This is the link between a robot's shoulder and elbow. Datum: the shoulder axis, with x forward, y left, z up, in mm.

- Drive: a 264 mm reducer face at y = -90, with nine M16 screws on a 212 circle. Peak 9,100 N m. Its fixed case, 320 across, starts at y = -100 and goes outward; the crank's reducer mirrors it. The arm feeds grease to a 10 mm way in the reducer's face, at (-50, -90, -87).
- Root: stands between cheeks 270 apart. A crank hub of 150 radius turns beside it at y = 55 to 94, and its arm swings out behind.
- Elbow: axis at z = 1,050. A housing 292 wide turns between two 70 mm pins, whose flanges seat at y = ±226 with six M10 on a 116 circle. 25 kN on each pin.
- Spring cans pass outside y = ±233 and pull 10.5 kN on each pin's outer end.
- Buffers with M12 studs: at (-141, 75, 363) facing back and 36° down, and (-123, 108, 567) facing back and 17° up. At 76° forward the front meets a turret buffer 290 from the axis, 56 across, whose top stands fixed at (247, 0, -151) and slopes 25° down to the front. At 66° back the arm's back meets another, 240 from the axis, whose top stands fixed at (-230, -78, -71) and slopes 36° down to the front.

Cables climb inside, on two posts with M10 studs: at (-64, -52, 134) facing left, and (106, 21, 700) facing back. Gritty hall; 1,200 a year.

A hollow box with a fork suits casting, and 1,200 a year pays for the pattern. I choose ductile iron, sand-cast on its side round one long core, with 12 mm walls. The hub is bored from the right, the fork from each side.

The arm widens from 254 mm at the root, which fits between the cheeks, to about 446 mm at the fork, inside the spring cans. The ears stand 300 mm apart, so the 292 mm housing passes between them.

At the root a 43 mm web takes the reducer in a recess 5 mm deep. Nine M16 screws at about 130 kN each hold 9 x 130 x 0.15 x 0.106 m = 18.6 kN m by friction, twice the peak. The left of the root is open, with 172 mm of radius for the crank's hub and a gap behind for its swing.

The ears are bored 70 mm over 48 mm of length for the pins. Raised pads carry the two buffers. The plain back meets the turret's rear buffer, and a horn in front meets the other. With the arm 76° forward, that buffer's top lies at 76 - 25 = 51° to the arm's x axis. The horn's front has the same slope: it runs straight from x = 115, z = 90 to x = 240, z = 246, and from there the horn goes back to x = 115, z = 337. So it meets the buffer square, over all its 56 mm. A steeper front, from x = 186, z = 160 to x = 200, z = 285, would strike only the buffer's inner edge, 33° out of square, with the middle still 18 mm clear.

The part in CadQuery (millimetres):

```python
"""Lower arm."""

import math
import cadquery as cq

ARM = 1050                              # shoulder axis to elbow axis
DRAFT = math.tan(math.radians(1.2))
STOCK = 3                               # on machined faces of castings
LEAD = 0.8                              # lead-in chamfers
PITCH = {10: 1.5, 12: 1.75, 16: 2}
WAYS = {"+X": (1, 0, 0), "-X": (-1, 0, 0), "+Y": (0, 1, 0), "-Y": (0, -1, 0)}
SIDES = (("-Y", -1), ("+Y", 1))         # right, left
CENTRE = [(0, 0)]


def polar(radius, angle):
    return radius * math.cos(math.radians(angle)), radius * math.sin(math.radians(angle))


def circle_of(diameter, count, start=0):
    return [polar(diameter / 2, start + 360 * k / count) for k in range(count)]


def oblong(u0, u1, v0, v1, radius=0):
    return [(u0, v0, radius), (u1, v0, radius), (u1, v1, radius), (u0, v1, radius)]


GREASE_WAYS, GREASE_WAY_D = circle_of(200, 3), 10       # through the reducer; this arm feeds grease into the third
HUB_R, ARM_WALL, FORK_IN, FORK_OUT = 190, 12, 150, 226
ARM_ROWS = [(0, -190, 190, 127, 16), (100, -178, 182, 127, 18), (200, -156, 166, 128, 22), (300, -134, 152, 136, 28),       # z, back, front, half width, corner
            (400, -114, 143, 160, 36), (500, -102, 139, 185, 42), (600, -98, 136, 197, 44), (700, -97, 132, 204, 42),
            (800, -96, 125, 211, 38), (890, -95, 115, 217, 32), (970, -95, 103, 221, 24), (ARM, -95, 95, 223, 18)]
HUB_WEB, HUB_ROOM_R = (-95, -52), 172
NOTCH = [(260, 925), (260, 1260), (-260, 1260), (-260, 600), (-50, 600), (40, 925)]
LINK_PADS = [((-141, 75, 363), -126), ((-123, 108, 567), -73)]
CRANK_Y = (55, 94)
ELBOW_PIN_SCREWS = circle_of(116, 6)
POST_STUD = 14
REDUCER_CARRIER, REDUCER_LEVEL = 264, 90                # cycloidal reducer 4400 N m, ratio 153
CARRIER_HOLES, CARRIER_SCREW = [polar(106, a + b) for a in (60, 180, 300) for b in (-18, 0, 18)], 16


def face(way, level, u=0, v=0):
    """A frame that looks along way, at that coordinate of its axis; u and v are the other two coordinates, in the order x, y, z."""
    origin = {"X": (level, u, v), "Y": (u, level, v)}[way[1]]
    return cq.Location(cq.Plane(origin, (0, 1, 0) if way[1] == "X" else (1, 0, 0), WAYS[way]))


def up(z):
    return cq.Location((0, 0, z))


def turned(axis, angle):
    return cq.Location((0, 0, 0), axis, angle)


def spun(angle):
    return turned((0, 0, 1), angle)


def outline(points, inset=0, least=0):
    """A closed wire through corners (u, v, radius), drawn inset inside them."""
    spots = [cq.Vector(p[0], p[1], 0) for p in points]
    hand = math.copysign(1, sum(a.cross(b).z for a, b in zip(spots, spots[1:] + spots[:1])))
    knees = []
    for k, here in enumerate(spots):
        come, go = (here - spots[k - 1]).normalized(), (spots[(k + 1) % len(spots)] - here).normalized()
        turn = math.atan2(come.cross(go).z, come.dot(go))
        convex = math.copysign(1, turn * hand)
        radius = max(points[k][2] - convex * inset, least) if points[k][2:] and points[k][2] else 0
        knees.append((here + (go - come).normalized() * (convex * inset / math.cos(turn / 2)), come, go, abs(turn) / 2, radius * math.tan(abs(turn) / 2)))
    bends = []
    for k, (here, come, go, half, run) in enumerate(knees):
        room = min((other[0] - here).Length / (run + other[4] + 1e-9) for other in (knees[k - 1], knees[(k + 1) % len(knees)]))
        run *= 1 if room > 1 - 1e-6 else 0.96 * room        # two radii share a short side
        bends.append((here - come * run, here + (go - come).normalized() * (run * math.tan(half / 2)), here + go * run))
    edges = []
    for (start, middle, end), following in zip(bends, bends[1:] + bends[:1]):
        if (end - start).Length > 1e-6:
            edges.append(cq.Edge.makeThreePointArc(start, middle, end))
        if (following[0] - end).Length > 1e-6:
            edges.append(cq.Edge.makeLine(end, following[0]))
    return cq.Wire.assembleEdges(edges)


def slab(points, low, high):
    """An outline extruded along y with draft, away from the parting at y = 0."""
    return cq.Solid.makeLoft([outline(points, DRAFT * abs(w), 2).moved(face("-Y", w)) for w in sorted({low, 0, high})], True)


def revolved(points, at=cq.Location()):
    """Corners (r, z, radius) revolved about the z axis of a frame."""
    profile = cq.Face.makeFromWires(outline(points).moved(face("-Y", 0)))
    return cq.Solid.revolve(profile, 360, cq.Vector(0, 0, 0), cq.Vector(0, 0, 1)).moved(at)


def rod(diameter, low, high, at=cq.Location()):
    return cq.Solid.makeCylinder(diameter / 2, high - low, cq.Vector(0, 0, low)).moved(at)


def boss(diameter, height, at, edge=3):
    """A drafted round boss whose top lies in the frame."""
    return revolved([(0, 0), (diameter / 2, 0, edge), (diameter / 2 + 2 * DRAFT * height, -height), (0, -height)], at)


def drilled(at, points, diameter, depth):
    r = diameter / 2
    return [revolved([(0, 1), (r, 1), (r, -depth), (0, -depth - 0.6 * r)], at * cq.Location((x, y, 0))) for x, y in points]


def tapped(at, points, thread, depth):
    r, core, deep = thread / 2, (thread - PITCH[thread]) / 2, depth + 2 * PITCH[thread]
    return [revolved([(0, 1), (r, 1), (r, -depth), (core, -depth), (core, -deep), (0, -deep - 0.6 * core)], at * cq.Location((x, y, 0)))
            for x, y in points]


def bored(at, diameter, height):
    """A bore that fits, with a lead-in."""
    r = diameter / 2
    return revolved([(0, 0), (r, 0), (r, height - LEAD), (r + LEAD + 0.2, height + 0.2), (0, height + 0.2)], at)


def grease_inlet(at, diameter, depth):
    """A nipple's thread, and the drilling that goes on from it."""
    return tapped(at, CENTRE, 10, 9) + drilled(at, CENTRE, diameter, depth)


def zero_mark(at):
    """One of two dimples that line up at an axis's zero and so tell the motor's turn for mastering"""
    return drilled(at, CENTRE, 3, 2)


def arm_loft(wall):
    return cq.Solid.makeLoft([
        outline([(back + DRAFT * y, -y, r), (front - DRAFT * y, -y, r), (front, 0), (front - DRAFT * y, y, r), (back + DRAFT * y, y, r), (back, 0)], wall, 5).moved(up(z))
        for z, back, front, y, r in ARM_ROWS])


def arm_end(row, turn):
    """Half a barrel about y that carries a row's section round."""
    z, _, radius, y, r = row
    half = cq.Face.makeFromWires(outline([(0, -y), (radius - DRAFT * y, -y, r), (radius, 0), (radius - DRAFT * y, y, r), (0, y)]))
    return cq.Solid.revolve(half, 180, cq.Vector(0, 0, 0), cq.Vector(0, turn, 0)).moved(up(z))


def on_arm_front(edge):
    """The seam between the buffer's nose and the front of the arm."""
    box = edge.BoundingBox()
    return box.zmin > 100 and box.zmax < 350 and box.xmax < 190


def lower_arm_skin():
    nose = (
        cq.Workplane(obj=slab([(115, 90, 16), (240, 246, 18), (115, 337, 16)], -48, 48))       # its front meets the turret's front buffer squarely at 76 degrees forward
        .faces("<Y or >Y").edges().fillet(12)
    )
    arm = (
        cq.Workplane(obj=arm_loft(0))
        .union(arm_end(ARM_ROWS[0], 1))
        .union(arm_end(ARM_ROWS[-1], -1))
        .union(nose)
        .edges().filter(on_arm_front).fillet(6)
    )
    for (x, y, z), tilt in LINK_PADS:
        arm = arm.union(slab(oblong(-30, 30, -66, 0, 4), 0, y + 30).moved(cq.Location((x, 0, z)) * turned((0, 1, 0), tilt)))
    for way, s in SIDES:
        arm = arm.union(boss(154, 20, face(way, s * (FORK_OUT + STOCK), 0, ARM), 1))
    return arm


LINK_SEATS = [cq.Location((x, 0, z)) * turned((0, 1, 0), tilt) * turned((1, 0, 0), -math.degrees(math.atan(DRAFT))) * cq.Location((0, y, 0))
              for (x, y, z), tilt in LINK_PADS]
ARM_POSTS = (face("+Y", HUB_WEB[1], -64, 134), face("-X", 106, 21, 700))


def lower_arm_room():
    hub = face("+Y", 0)
    notch = (
        cq.Workplane("XZ", origin=(0, FORK_IN, 0)).polyline(NOTCH).close().extrude(2 * FORK_IN)
        .faces("|Y").edges().filter(lambda e: e.Center().z < 930 and abs(e.Center().x) < 250).fillet(35)
    )
    room = (
        cq.Workplane(obj=arm_loft(ARM_WALL))
        .intersect(cq.Workplane("XY", origin=(0, 0, 60)).box(600, 600, ARM - 30 - 60, centered=(True, True, False)))
        .cut(rod(2 * HUB_R - 12, -200, HUB_WEB[1], hub))
    )
    for way, s in SIDES:
        elbow = face(way, 0, 0, ARM)
        room = (
            room.cut(rod(172, 178, 260, elbow))
            .union(revolved([(0, 100), (76, 100), (76, 178, 8), (32, 178), (32, 270), (0, 270)], elbow))
        )
    swing = (       # the crank's room
        cq.Workplane("XZ")
        .polyline([(230, -62), (0, 0), (0, HUB_ROOM_R - 2), (-185, 420), (-230, 420), (-230, -230), (230, -230)]).close()
        .extrude(-170)
        .edges(cq.selectors.NearestToPointSelector((115, 0, -31))).fillet(16)
        .cut(rod(140, -1, 171, hub))
    )
    return (
        room.union(notch)
        .union(revolved([(0, HUB_WEB[1]), (50, HUB_WEB[1], 6), (52, CRANK_Y[0] - 6, 3), (62, CRANK_Y[0] - 6, 3), (64, HUB_WEB[1], 8),
                         (HUB_ROOM_R, HUB_WEB[1], 8), (HUB_ROOM_R, 170), (0, 170)], hub * spun(90)))
        .union(swing)
        .cut(boss(32, 20, ARM_POSTS[1]))
        .union(revolved([(0, -HUB_WEB[0]), (166, -HUB_WEB[0], 4), (168, 170), (0, 170)], face("-Y", 0)))
    )


J2_NIPPLE = face("-Y", -70) * spun(240) * face("+X", HUB_R - 1.4)
REDUCER_SEAT = face("-Y", -REDUCER_LEVEL)

piece = lower_arm_skin().cut(lower_arm_room())

# Round faces and bores
for way, s in SIDES:
    piece = piece.cut(rod(164, 0, STOCK + 1, face(way, s * FORK_OUT, 0, ARM)))
piece = piece.cut(bored(REDUCER_SEAT, REDUCER_CARRIER, 5))
for way, s in SIDES:
    piece = piece.cut(bored(face(way, s * 177, 0, ARM), 70, FORK_OUT - 177))

# Drilled and tapped holes
holes = tapped(REDUCER_SEAT, CARRIER_HOLES, CARRIER_SCREW, 23)
for post in ARM_POSTS:
    holes += tapped(post, CENTRE, 10, POST_STUD + 3)
for seat in LINK_SEATS:
    holes += tapped(seat, CENTRE, 12, 20)
holes += zero_mark(face("+X", HUB_R - 2, -105))
holes += grease_inlet(J2_NIPPLE, 8, 90) + drilled(REDUCER_SEAT, GREASE_WAYS[2:], GREASE_WAY_D, 22)
for way, s in SIDES:
    holes += tapped(face(way, s * FORK_OUT, 0, ARM), ELBOW_PIN_SCREWS, 10, 24)

result = cq.Workplane(obj=piece.val().cut(*holes).clean())
```
